Please design the housing of a keg coupler, which hooks onto the keg and carries the rest. Datum: probe axis; z up from the housing's underside, x towards the gas line.

- Keg flange: 74.5 mm, 6.5 to 7 thick, underside at z 4, enters sideways.
- Probe: 21.4 shank; 39.6 collar, its 1 mm top chamfer stopping at z 32.5. O-rings 21 × 2 at z 43.5 and 66; gas enters between them.
- Base seal: 44.8 bore, z 12.3 to 26.9.
- Gas port: G1/2, admitting a 10 × 17 duckbill.
- Lever, pointing to -x: 5.9 pin at x 21, z 85; fork gap 24. Latched 4° below level, its 8 wide bolt reaches to 39.7 from the pin, top 3.4 above the lever's centreline, underside 5.5 below it, pushing up 270 N. Withdrawn: 42.9. Propped by the bolt at 33° up. Stopped at 6.5° down, on a chin 10.3 below centreline, 42 out, 515 N.

7 bar, beer, line cleaner. 20,000 a year.

One piece has to hold the keg, the probe's bore and the lever's hinge in line, in beer and at 7 bar. Investment-cast stainless 304 gives the shape; the probe's bore, its grooves and the seal's bore are then turned in one chucking, and the slot is milled.

The slot is 75 mm wide and 7.3 mm high. Its lips are 70 mm apart, 2.25 mm under the flange on each side. The probe runs in a 21.5 mm bore, with ring grooves of 24.8 × 2.7 mm that squeeze the cord 15%. Between them an 8 mm wide gallery takes gas from a 5 mm hole. A 45° roof meets the collar's chamfer and stops the probe. The gas port is bored 14 mm, so the duckbill's lips can open.

The latch post's back is an arc of 42.2 mm about the hinge, which the withdrawn bolt clears by 0.7 mm. Its tooth is square to the load, so the bolt is not cammed out. A ramp above props the raised lever, and a spur below stops it.

CAD program (CadQuery, mm):

```python
"""Body."""

import math
import cadquery as cq

THREAD_D = 20.955
RIM_R, RIM_END, RIM_H, RIM_DRAFT = 41, 18, 14, 2.5
SLOT_R, LIP_R, LIP_H = 37.5, 35, 4  # for a flange 6.5 to 7 thick
PLATE_R, PLATE_Z, PLATE_TOP = 38.5, 11.3, 15.3
GUSSET_W = 4.5
BELL_R, BELL_Z, NECK_R, NECK_Z = 29, 23.5, 14, 43
BAND_R, BAND_Z, NECK_TOP = 14.5, 61, 70
BORE_R = 10.75  # guides the probe
CUP_R, CUP_Z = 22.4, 26.9  # bore for the base seal; the step at its end stops the raised seal
ROOM_R, ROOM_Z = 20.3, 31  # room for the probe's collar, under a 45 degree roof
RING_ZS = (43.5, 66)
GROOVE_R, GROOVE_W = 12.4, 2.7  # their grooves
GALLERY_R, GALLERY_Z, GALLERY_W = 11.75, 50.5, 8  # gas gallery between them
GAS_Z, GAS_ANGLE, BRANCH_R, BRANCH_THREAD, BRANCH_END = 45.5, 20, 9.25, 43.5, 62
VALVE_BORE, VALVE_DEPTH, GAS_HOLE = 14, 40, 5  # room for the duckbill
HINGE_X, HINGE_Z, HINGE_D, BOSS_R, WEB_W = 21, 85, 6, 6, 8
TILT = 3
LATCHED = -7
LOWEST = -9.5
FORK_IN = 12
FORK_OUT = 16
BRIDGE_Z = -10.3
POST_R, POST_W, POST_TOP, POST_IN, RAMP_Z, STEM_X, STEM_IN = 42.2, 9, 104, -13.4, 99.5, -17.4, -11.8
SPUR = 1.2  # width on which the lever's bridge lands
LATCH_NOSE = 3.4
GAS = cq.Location((0, 0, GAS_Z), (0, 1, 0), 90 - GAS_ANGLE)
POINT = math.tan(math.radians(20))  # of a 140 degree drill
CHIN = (-math.sqrt((POST_R + 0.5) ** 2 - BRIDGE_Z**2), BRIDGE_Z)  # the bridge's lower front edge, which passes the post's back


def on_post(point, lever):
    """Where a point (x, z) of the lever lies beside the post, at this angle of the lever."""
    x, z = point
    angle = math.radians(TILT + lever)
    return (HINGE_X + x * math.cos(angle) + z * math.sin(angle),
            HINGE_Z - x * math.sin(angle) + z * math.cos(angle))


def revolved(points, rounds=()):
    """A profile of (r, z) points about Z; rounds: (point, radius)."""
    profile = cq.Sketch().polygon([*points, points[0]])
    for (r, z), radius in rounds:
        profile = profile.vertices(cq.selectors.NearestToPointSelector((r, z, 0))).fillet(radius).reset()
    return cq.Workplane("XZ").placeSketch(profile).revolve(360, (0, 0, 0), (0, 1, 0))


def slab(points, width, rounds=(), edge=0):
    """A profile of (x, z) points, extruded to both sides; edge rounds the two side faces."""
    solid = cq.Workplane("XZ", origin=(0, width / 2, 0)).polyline(points).close().extrude(width)
    for (x, z), radius in rounds:
        solid = solid.edges(cq.selectors.NearestToPointSelector((x, 0, z))).fillet(radius)
    if edge:
        solid = solid.faces("|Y").edges().fillet(edge)
    return solid


def u_shape(r, z0, z1, end=PLATE_R + 1, draft=0):
    """Half round at the back, with straight sides toward the gas branch."""
    return (
        cq.Workplane("XY", origin=(0, 0, z0))
        .moveTo(0, r)
        .threePointArc((-r, 0), (0, -r))
        .lineTo(2 * r, -r)
        .lineTo(2 * r, r)
        .close()
        .extrude(z1 - z0, taper=draft)
        .intersect(cq.Workplane("XY").box(200, 200, 200).translate((end - 100, 0, 0)))
    )


def post():
    """The latch post: a ramp that props the raised lever, a curved back, a square tooth and a spur that stops the lever."""
    face = LATCH_NOSE + 0.03
    tip, root = (on_post((x, face), LATCHED) for x in (-math.sqrt(POST_R**2 - face**2), STEM_X - HINGE_X - 0.3))
    back = [(HINGE_X - math.sqrt(POST_R**2 - (z - HINGE_Z) ** 2), z) for z in (tip[1], (tip[1] + RAMP_Z) / 2, RAMP_Z)]
    spur, seat = (on_post((CHIN[0] + x, BRIDGE_Z), LOWEST) for x in (-SPUR, 1))
    return (
        cq.Workplane("XZ", origin=(0, POST_W / 2, 0))
        .moveTo(*back[0])
        .threePointArc(back[1], back[2])
        .polyline([(POST_IN - 1, POST_TOP), (POST_IN, POST_TOP - 0.4), (POST_IN, HINGE_Z), (STEM_IN, HINGE_Z - 6), (STEM_IN, BAND_Z - 3), (spur[0], spur[1] - 1),
                   spur, seat, (STEM_X, seat[1] + 0.8), (STEM_X, root[1] - 0.6), root], includeCurrent=True)
        .close()
        .extrude(POST_W)
        .edges(cq.selectors.NearestToPointSelector((back[-1][0], 0, back[-1][1])))
        .fillet(8)
        .faces("|Y")
        .edges()
        .filter(lambda e: e.Center().z > HINGE_Z + 2 or e.Length() > 4)
        .fillet(0.7)
    )


def base():
    """The hooking rim and the plate, whose top rises toward the bell."""
    fall = (PLATE_TOP - RIM_H) / (RIM_R - BELL_R)

    def on_top_rim(e):
        middle = e.positionAt(0.5)
        return middle.z > RIM_H - 0.5 and math.hypot(middle.x, middle.y) > PLATE_R - 1 and abs(e.tangentAt(0.5).z) < 0.5

    return (
        u_shape(RIM_R, 0, PLATE_TOP + 5, RIM_END, RIM_DRAFT)
        .union(cq.Workplane("XY", origin=(0, 0, PLATE_Z)).circle(PLATE_R).extrude(PLATE_TOP))
        .intersect(revolved([(0, 0), (RIM_R + 6, 0), (RIM_R + 6, RIM_H - 6 * fall), (BELL_R - 3, PLATE_TOP + 3 * fall), (0, PLATE_TOP + 3 * fall)]))
        .edges()
        .filter(on_top_rim)
        .fillet(1.8)
        .faces("<Z")
        .edges()
        .fillet(0.6)
    )


def body_outside():
    """The body before its bores and its slot."""
    slope = math.tan(math.radians(GAS_ANGLE))
    web_x = HINGE_X + BOSS_R - 1
    web_z = GAS_Z + web_x * slope + BRANCH_R * math.hypot(1, slope) - 1.2
    boss_w = 2 * FORK_IN - 0.6
    boss = (
        cq.Workplane("XZ", origin=(HINGE_X, boss_w / 2, HINGE_Z))
        .circle(BOSS_R)
        .extrude(boss_w)
        .edges("%CIRCLE")
        .fillet(0.8)
    )
    branch = cq.Workplane("XY").circle(BRANCH_R).extrude(BRANCH_THREAD)
    thread = revolved([(0, BRANCH_THREAD - 1.2), (BRANCH_R, BRANCH_THREAD - 1.2), *thread_end(BRANCH_THREAD, BRANCH_END), (0, BRANCH_END)])
    return (
        revolved([(0, PLATE_Z), (BELL_R, PLATE_Z), (BELL_R, BELL_Z), (NECK_R, NECK_Z), (NECK_R, BAND_Z), (BAND_R, BAND_Z + 0.5), (BAND_R, NECK_TOP), (0, NECK_TOP)],
                 [((BELL_R, BELL_Z), 5), ((NECK_R, NECK_Z), 6), ((BAND_R, NECK_TOP), 1.5)])
        .union(branch.val().moved(GAS))
        .edges("%BSPLINE")
        .fillet(3.5)
        .union(thread.val().moved(GAS))
        .union(base())
        .edges("%CIRCLE")
        .filter(lambda e: abs(e.radius() - BELL_R) < 0.01 and abs(e.Center().z - PLATE_TOP) < 0.01)
        .fillet(3)
        .union(slab([(BELL_R - 5, RIM_H - 2), (PLATE_R - 0.6, RIM_H - 2), (PLATE_R - 1.3, RIM_H + 0.8), (BELL_R - 4, BELL_Z + 4.2)], GUSSET_W, edge=0.8))
        .cut(u_shape(LIP_R, 0, PLATE_Z))
        .union(slab([(BORE_R + 1, GAS_Z + 8), (web_x + 6, web_z - 2), (web_x + 6, web_z + 6 * slope), (web_x, web_z), (web_x, HINGE_Z),
                     (BAND_R + 1.3, HINGE_Z), (BAND_R + 1.3, NECK_TOP - 1), (BORE_R + 1, NECK_TOP - 1)], WEB_W, [((web_x, web_z), 4)], edge=1))
        .union(boss)
        .union(post())
    )


def thread_end(start, end):
    return [(THREAD_D / 2, start), (THREAD_D / 2, end - 1.2), (THREAD_D / 2 - 1.2, end)]


BODY_BORE = [(CUP_R + 0.6, PLATE_Z), (CUP_R, PLATE_Z + 1), (CUP_R, CUP_Z), (ROOM_R, CUP_Z), (ROOM_R, ROOM_Z), (BORE_R, ROOM_Z + ROOM_R - BORE_R), (BORE_R, NECK_TOP)]
BODY_GROOVES = [*((GROOVE_R, z, GROOVE_W) for z in RING_ZS), (GALLERY_R, GALLERY_Z, GALLERY_W)]

body = (
    body_outside()
    .cut(u_shape(SLOT_R, LIP_H, PLATE_Z))
    .cut(revolved([(0, PLATE_Z), *BODY_BORE, (0, NECK_TOP)]))
)
for r, z, width in BODY_GROOVES:
    body = body.cut(cq.Workplane("XY", origin=(0, 0, z - width / 2)).circle(r).extrude(width))

floor = BRANCH_END - VALVE_DEPTH
gas_bore = revolved([(0, 0), (GAS_HOLE / 2, 0), (GAS_HOLE / 2, floor - (VALVE_BORE - GAS_HOLE) / 2 * POINT),
                     (VALVE_BORE / 2, floor), (VALVE_BORE / 2, BRANCH_END), (0, BRANCH_END)])
body = body.cut(gas_bore.val().moved(GAS))
body = body.cut(cq.Workplane("XZ", origin=(HINGE_X, FORK_OUT, HINGE_Z)).circle(HINGE_D / 2).extrude(2 * FORK_OUT))

result = body
```
